Under each corner of a welded machine cabinet, a piece is needed that passes the load from the frame to a levelling foot with an M16 stud and a lock nut below. Measured from the leg's axis, the leg is a 60 mm square tube with 2 mm walls and 4 mm corners, and two 40 mm wide rails leave it at right angles from 30 mm outward, their undersides level with the leg's end and their outer faces flush with its outer faces. The loaded machine weighs 310 kg and may rock on two feet, so one corner takes 1,520 N; 160 pieces are needed a year.

A 10 mm plate of S235, laser cut and tapped M16 on the leg's axis, does this without a machined block. Ten millimetres gives five turns of the 2 mm pitch thread, and the nut below locks the stud.

The plate is 130 mm square but not centred. It stops flush with the leg's two outer faces and reaches 100 mm inward, so it also lies under the first 70 mm of both rails. Welds can then tie leg and rails together through it. Its corners have the tube's 4 mm radius.

For bending I take a strip across the leg's 56 mm opening, weakened by the hole: 1,520 × 56 / 4 = 21,300 N mm on 44 × 10² / 6 = 733 mm³ gives 29 MPa. That is far below yield.

The model, in FreeCAD:

```python
"""Foot plate."""

import FreeCAD as App
import Part
from FreeCAD import Vector

UP = Vector(0, 0, 1)
LEG = 60
TUBE_R = 4
FOOT_PLATE = 130
FOOT_PLATE_T = 10
FOOT_STUD = 16


def make_foot_plate():
    low = -LEG / 2
    plate = Part.makeBox(FOOT_PLATE, FOOT_PLATE, FOOT_PLATE_T, Vector(low, low, 0))
    upright = [e for e in plate.Edges if e.BoundBox.ZLength > FOOT_PLATE_T / 2]
    plate = plate.makeFillet(TUBE_R, upright)
    return plate.cut(Part.makeCylinder(FOOT_STUD / 2, FOOT_PLATE_T, Vector(0, 0, 0), UP))


result = make_foot_plate()
Part.show(result)
```
